Three loudspeakers sit behind a wooden baffle, and their cones must be hidden and kept from fingers while the sound passes. The baffle is 558 × 553 mm and 18 mm thick, with 4 mm corner radii. Its front is sunk 6 mm inside a border 30 mm wide, against which a front panel is later clamped. On the back, the speaker rims come within 17.5 mm of the edge and must seal on wood. The baffle goes into a lined opening that leaves 2 mm on each side. It must stay taut under loud bass. Yearly need: 150.

A woven cloth, 1 mm thick, lets the sound out and can be pulled tight. It is tensioned over the whole baffle with the weave square, so it rests only on the raised border and spans the sunk field 6 mm clear of the wood. Lying on the field, it would slap against it.

It wraps round all four edges, taking 1 mm of the 2 mm there, and is turned 15 mm onto the back. That is a good margin to fix, and it still ends 2.5 mm short of the nearest speaker rim, so no rim sits half on cloth and leaks. The front panel then clamps the cloth on the border as well.

The model, in CadQuery:

```python
"""Grille cloth."""

import cadquery as cq

WIDTH = 600
HEIGHT = 595
WALL = 18
CLOTH = 1
TURN_IN = 15
INSIDE_W, INSIDE_H = WIDTH - 2 * WALL, HEIGHT - 2 * WALL
PLY = 12
BAFFLE_W, BAFFLE_H = INSIDE_W - 6, INSIDE_H - 6
BORDER_H = 6
REAR_R = 4


def sheet_outline(height, grow=0):
    """The baffle's outline, grown or shrunk all round."""
    return (
        cq.Sketch()
        .rect(BAFFLE_W + 2 * grow, height + 2 * grow)
        .vertices()
        .fillet(REAR_R + max(grow, 0))
        .reset()
    )


def baffle_blank(grow=0):
    panel = (
        cq.Workplane("XY")
        .workplane(offset=-grow)
        .placeSketch(sheet_outline(BAFFLE_H, grow))
        .extrude(PLY + BORDER_H + 2 * grow)
    )
    if grow:
        panel = panel.faces("<Z or >Z").edges().fillet(grow)
    return panel


covered = baffle_blank(CLOTH)
wood = baffle_blank()
bare = (
    cq.Workplane("XY")
    .placeSketch(sheet_outline(BAFFLE_H, -TURN_IN))
    .extrude(2 * CLOTH, both=True)
)

cloth = covered.cut(wood).cut(bare)

result = cloth
```
